In a robot's outer arm this part holds a ball screw nut above a spline nut on the same shaft. The two must share one axis.
- Datum: elbow axis, on the tops of three cast pillars, z up. The shaft is at (−175, 0).
- Pillars: M4 threads at (−146, ±43.5) and (−124, 18).
- Two 4 mm dowels stand 6 mm out of the pillars at (−137, ±45). They are true to the shaft's axis, but their spacing may scatter.
- Nut: pilot 48 mm, 15 long, entering from above; flange 64 mm; six M4 on a 56 mm circle, the first at 30°.
- A sheet-metal foot lies on top, over x = −135.5 to −118, y = 2.5 to 30, with M4 screws at (−130.5, 7.5) and (−130.5, 25).
- A pulley, 57 mm over its flanges, turns beside the plate at (−102.7, −26.3), from 2 mm below the pillar tops to 11 mm above. It shifts 2 mm either way along x to set its belt.
- Axial force up to 390 N either way.
- 600 needed yearly.

Position matters more than strength here, so I mill the plate from 6061-T6, with the 48 mm bore and the dowel holes cut in one set-up. One dowel has a round 4 mm hole. The other has a slot, 4 × 5, along the line between them: it stops the plate turning and lets the spacing scatter.

The nut hangs 29 mm outside the line of the two side pillars, so the plate is a short cantilever. The weakest section runs through those two pillars' screw holes, where about 89 mm of width is left: 390 × 29 / (89 × 10² / 6) = 7.6 MPa. The 10 mm thickness is there for stiffness and for full M4 threads under the nut's flange and the sheet foot.

That foot covers the third pillar's screw, so its head is sunk 4.5 mm. The other two stay on the surface. The outline follows nut and pillars, about 90 × 102 mm, with R6.5 corners for an ordinary cutter. A bite in its edge keeps it 4 mm from the pulley, and about 2 mm when that is shifted fully toward the plate.

CAD program (CadQuery, mm):

```python
"""Nut plate. Carries the screw nut; stands on z = 0, with the elbow axis at x = y = 0."""

import math
import cadquery as cq

ARM_2 = 175
CLEAR = {3: 3.4, 4: 4.5, 5: 5.5, 8: 9}
LEAD_IN = 0.5  # chamfer of bores and spigots


def on_circle(d, count, start=0, at=(0, 0)):
    turns = [math.radians(start + 360 * k / count) for k in range(count)]
    return [(at[0] + d / 2 * math.cos(t), at[1] + d / 2 * math.sin(t)) for t in turns]


def both_sides(*points):
    return [(x, side * y) for x, y in points for side in (1, -1)]


CAP_SINK = 4.5
SINK_D = 8
QUILL = (-ARM_2, 0)
PILLARS = [*both_sides((-146, 43.5)), (-124, 18)]
PLATE_PINS, PLATE_PIN_D = both_sides((-137, 45)), 4  # ISO 2338: they set the screw nut on the spline nut's axis
PLATE_PIN_SLOT = 1  # the first pin's hole in the plate is so much longer than wide, along the line between the pins
NUT_RING, NUT_PCD = 48, 56
NUT_PLATE_H, NUT_PLATE_CORNER, NUT_START = 10, 6.5, 30
BRACKET_FRONT_SCREWS = [(-130.5, 7.5), (-130.5, 25)]

NUT_SCREWS = on_circle(NUT_PCD, 6, NUT_START, QUILL)
NUT_PLATE_OUTLINE = [(-208, -15), (-189.5, -32.5), (-149, -48.5), (-130.5, -52), (-136, -26), (-131, -6), (-117.5, 9), (-117.5, 27), (-131, 52), (-149, 48.5), (-189.5, 32.5), (-208, 15)]

outline = (
    cq.Sketch()
    .polygon([*NUT_PLATE_OUTLINE, NUT_PLATE_OUTLINE[0]])
    .vertices()
    .fillet(NUT_PLATE_CORNER)
    .reset()
)

plate = (
    cq.Workplane("XY")
    .placeSketch(outline)
    .extrude(NUT_PLATE_H)
    .faces(">Z")
    .workplane(origin=(0, 0, 0))
    # the nut's bore, the widest circle in the top face
    .pushPoints([QUILL])
    .hole(NUT_RING)
    .faces(">Z")
    .edges(cq.selectors.RadiusNthSelector(-1))
    .chamfer(LEAD_IN)
    # screws and pillars
    .faces(">Z")
    .workplane(origin=(0, 0, 0))
    .pushPoints(NUT_SCREWS + BRACKET_FRONT_SCREWS)
    .hole(4)
    .pushPoints(PILLARS[:2])
    .hole(CLEAR[4])
    .pushPoints(PILLARS[2:])
    .cboreHole(CLEAR[4], SINK_D, CAP_SINK)
    # pins
    .pushPoints(PLATE_PINS[1:])
    .hole(PLATE_PIN_D)
    .pushPoints(PLATE_PINS[:1])
    .slot2D(PLATE_PIN_SLOT + PLATE_PIN_D, PLATE_PIN_D, 90)
    .cutThruAll()
)

result = plate
```
